A dog's tether hangs from this horizontal arm, which folds back over its post when the table is packed.

- The post is 20 mm square; the arm rests on its flat top. Two plates on the post's sides leave 20 mm between them.
- The hinge pin, 6 mm in diameter, crosses the plates 22 mm behind the post's axis and 9.5 mm above its top. The arm must swing up and back past the post.
- The tether's eye is a U of 4 mm wire, its legs 17 mm apart, hanging below the arm 280 mm in front of the pin.
- A pull of 150 N down on the eye must not bend it for good.
- It is handled with wet hands and sprayed with disinfectant.
- 2,000 are made a year.

The arm is a beam held down at the pin and propped by the post's front edge, 32 mm ahead of it. The pull then acts on a 248 mm lever: 37 N m. Stainless 304 square tube, 19 x 19 x 2 mm, carries that at 61 MPa and needs no coating.

The 19 mm size leaves 0.5 mm each side between the plates and puts the pin at mid-height. The pin holds down 150 x 248 / 32 = 1,160 N, or 48 MPa of bearing on the two walls. Its hole is 6.2 mm, only 9 mm from the rear end, so the short tail swings clear of the post.

Two 4.2 mm holes in the bottom wall take the eye's legs, which are welded in; the top stays closed and smooth. The tube is 350 mm long, sawn, drilled and polished.

The model, in CadQuery:

```python
"""Boom. The origin is the centre of its rear end, 9 mm behind the hinge pin; +x runs forward, +z up."""

import cadquery as cq

BOOM = (19, 19, 2)  # a size under the post, to swing between the plates on its sides
ONE_WALL = 5
BOOM_TAIL = 9
BOOM_L = 350
HINGE_HOLE = 6.2
EYE_AT = 280
EYE_R = 8.5
EYE_HOLE = 4.2
SIDES = (-1, 1)

w, h, wall = BOOM

# Box tube along +x from the origin
bore = (
    cq.Workplane("YZ")
    .rect(w - 2 * wall, h - 2 * wall)
    .extrude(BOOM_L)
    .edges("|X")
    .fillet(wall)
)
tube = (
    cq.Workplane("YZ")
    .rect(w, h)
    .extrude(BOOM_L)
    .edges("|X")
    .fillet(2 * wall)
    .cut(bore)
)

# Hinge hole through both sides, eye holes through the lower wall only
hinge = (
    cq.Workplane("XZ")
    .center(BOOM_TAIL, 0)
    .circle(HINGE_HOLE / 2)
    .extrude(w / 2, both=True)
)
eyes = (
    cq.Workplane("XY", origin=(BOOM_TAIL + EYE_AT, 0, -h / 2))
    .pushPoints([(s * EYE_R, 0) for s in SIDES])
    .circle(EYE_HOLE / 2)
    .extrude(ONE_WALL)
)

result = tube.cut(hinge).cut(eyes)
```
